Inside a sealed thyristor, a trigger pulse of 200 mA has to get from a narrow metal tube in the lid to a pad on the chip.

Datum: centre of the chip's top face, z up. The pad is at y = -5.3 mm, in a round-ended notch 2.4 mm wide in the plate beside it. The tube stands at y = -3.4, has a 0.8 mm bore, and runs from z = 10.5 to z = 21. A funnel below it opens to 3.2 mm at z = 9.7. The lid is lowered over the lead unseen. Gas is later pumped through the tube past the lead, and solder then closes the tube's top on it.

A power strap has its edge at y = -3.2 up to z = 7, and at y = -1.7 from there to z = 8.2. Stay 1.5 mm off it. An insulating sleeve of 0.7 mm bore is threaded on from above. Heating moves lid and chip by some 0.02 mm. Make 50,000 a year.

Pad and tube are 1.9 mm out of line, so the lead must step sideways. It does so late: 7 mm straight up, past the strap's wide part, then two 45° bends of 1.5 mm radius. The step takes 3.1 mm of height and ends at z = 10.1, so the wire is upright again where the tube begins. The bends also let the wire flex as the case warms.

The wire is 0.6 mm OFHC copper, which leaves 0.1 mm all round in the tube for gas and then solder. It ends level with the tube's top.

A nail head of 1.2 x 0.3 mm gives the solder an area. The lead can't stand on it alone: the step puts the centre of gravity 1.1 mm off the head's axis, and the head reaches out only 0.6 mm. The soldering jig must hold the lead upright, with its step toward the tube, until the solder has set. The head takes 1.2 mm of wire, two diameters, which upsets without buckling. It clears the notch by 0.6 mm. Silver plating helps both solder joints.

CAD program (CadQuery, mm):

```python
"""Gate lead. A wire that stands on a headed foot and steps toward +y.

The origin is the middle of the foot's underside, at y = -5.3 from the chip's centre.
Levels (..._Z) count from the seat of the case, 6.4 below the chip's top face.
"""

from math import cos, radians, sin
import cadquery as cq

WELL_Z = 5.2
GATE_Y = -3.4
GATE_TOP_Z = 27.4
ANODE_PLATE_T = 0.8
CHIP_T = 0.4
GATE_PAD_Y = -5.3
JOG_ANGLE = 45  # the gate lead's S-bend
WIRE_D, WIRE_FOOT, WIRE_RISE, WIRE_R = 0.6, (1.2, 0.3), 7, 1.5
CHIP_Z = WELL_Z + ANODE_PLATE_T
CHIP_TOP_Z = CHIP_Z + CHIP_T


def jog():
    """The gate lead's S-bend: the straight between its arcs, and its height."""
    a = radians(JOG_ANGLE)
    slant = (GATE_Y - GATE_PAD_Y - 2 * WIRE_R * (1 - cos(a))) / sin(a)
    return slant, 2 * WIRE_R * sin(a) + slant * cos(a)


slant, jog_h = jog()
offset = GATE_Y - GATE_PAD_Y
a = radians(JOG_ANGLE)
path = (
    cq.Workplane("YZ")
    .lineTo(0, WIRE_RISE)
    .tangentArcPoint((WIRE_R * (1 - cos(a)), WIRE_R * sin(a)))
    .line(slant * sin(a), slant * cos(a))
    .tangentArcPoint((offset, WIRE_RISE + jog_h), relative=False)
    .lineTo(offset, GATE_TOP_Z - CHIP_TOP_Z)
)
wire = cq.Workplane("XY").circle(WIRE_D / 2).sweep(path)
foot = cq.Workplane("XY").circle(WIRE_FOOT[0] / 2).extrude(WIRE_FOOT[1])

result = wire.union(foot)
```
